A dispenser's console needs an outer skin with ten keys that can be felt with gloves on and wiped with 70% ethanol. It is glued to a clear 0.5 mm pane, which covers the display and has a 9.5 mm hole under each key. Both lie in a recess of 154.4 x 98.8 mm. From the pane's middle, the keys are at (-64, 0), (-49, 0), (-34, 0), (-19, 0), (-49, ±24), (-24, ±22) and (-34.5, ±39.5). The switches beneath travel 0.45 mm and take up to 5.5 N. The display shows through a 58.5 x 72.5 mm window in the metal plate behind, centred on (29, 0), whose edges should be hidden. No liquid may get in at keys or display. Quantity: 1,000 a year.

Keys and border are a single film, so there is no gap round a key for liquid to enter. It is 0.28 mm PET, which withstands ethanol and is thin enough to flex at each press. The keys are thermoformed and the outline, 153 x 98 mm, is trimmed afterwards.

Each key is a flat-topped dome, 0.7 mm high with 45° sides. The switch needs 0.45 mm, so a pressed dome still stands 0.25 mm clear of the pane. Its foot is about 12.7 mm across, wider than the 9.5 mm hole, which keeps the bending sides away from the hole's edge.

The closest keys are 15 mm apart, leaving 2.3 mm of flat film between them. The outermost domes end 3 mm from the film's edge, enough for a closed glue line.

The opening for the display is 56.5 x 70.5 mm. It hides 1 mm of the metal window's edge on every side, while the clear pane below closes it.

The model, in FreeCAD:

```python
"""Keypad film."""

import FreeCAD as App
import Part
from FreeCAD import Vector

CONSOLE = (153, 98)
FILM = 0.28
SCREEN_U, SCREEN = 29, (56.5, 70.5)
KEYS = [(-49, 0), (-34, 0), (-64, 0), (-49, 24), (-49, -24), (-19, 0), (-24, 22), (-24, -22), (-34.5, 39.5), (-34.5, -39.5)]
KEY_D = 12.5
KEY_RISE = 0.7


def rounded_plate(size, radius, u=0):
    """A plate of the film's thickness with rounded corners, centred on (u, 0)."""
    length, width = size
    plate = Part.makeBox(length, width, FILM, Vector(u - length / 2, -width / 2, 0))
    corners = [e for e in plate.Edges if e.BoundBox.ZLength > FILM / 2]
    return plate.makeFillet(radius, corners)


def key_domes(z):
    """The embossed keys, standing on z."""
    radius = KEY_D / 2 + 0.4 * z
    return [Part.makeCone(radius, radius - KEY_RISE, KEY_RISE, Vector(u, v, z)) for u, v in KEYS]


film = rounded_plate(CONSOLE, 2.5).cut(rounded_plate(SCREEN, 1.5, SCREEN_U))
film = film.fuse(key_domes(FILM)).removeSplitter()
film = film.cut(key_domes(0)).removeSplitter()

result = film
Part.show(result)
```
